- Anchors one side of a propeller guard inside a boat's hull, so that the guard can be unscrewed from outside and no water gets in.
- Datum: midway between two 3.4 mm holes in the keel, 36 mm apart fore and aft. The keel is 2 mm ASA sheet.
- M3 x 10 screws come up through the guard's 2.5 mm feet and the keel.
- The keel is flat for 26 mm ahead of the datum, then slopes away.
- Load: 33 N of thrust against the guard, 59 mm below the keel, shared by two such anchors.
- Below the water line for the boat's whole life.
- 600 pieces a year.

Each screw hole is a possible leak, so the anchor has to close it from inside. Solid ABS bar is watertight, and a block needs only a saw cut and two drilled holes in a jig.

The guard's load pulls on each screw with 33 x 59 / 36 / 2 = 27 N, little for an M3 thread in a metal insert. After foot and keel, 5.5 mm of screw is left to engage.

The block is 52 x 16 x 12 mm. Its length uses the flat part of the keel and gives a bonded face of about 800 mm² round the holes. These are 4 mm in diameter for heat-set inserts, and 7.5 mm deep before the drill's point. About 3 mm of solid plastic stays above them, so water that creeps along a thread goes no further.

The part in CadQuery (millimetres):

```python
"""Guard pad. Bonded over two of the keel's holes by its face z = 0, so that no screw passes into the hull."""

import cadquery as cq

INSERT_WALL = 0.5
M3_INSERT = 3 + 2 * INSERT_WALL
HOOP_X = (72, 108)
PAD, PAD_HOLE = (52, 16, 12), (M3_INSERT, 7.5)  # inside the keel, with blind holes for the guard's inserts


def blind_hole(d, depth):
    """What a drill takes out on its way up from z = 0."""
    return (
        cq.Workplane("XZ")
        .polyline([(0, 0), (d / 2, 0), (d / 2, depth), (0, depth + 0.3 * d)])
        .close()
        .revolve(360, (0, 0, 0), (0, 1, 0))
    )


hole = blind_hole(*PAD_HOLE)
x = (HOOP_X[1] - HOOP_X[0]) / 2

result = (
    cq.Workplane("XY")
    .box(*PAD, centered=(True, True, False))
    .cut(hole.translate((-x, 0, 0)))
    .cut(hole.translate((x, 0, 0)))
)
```
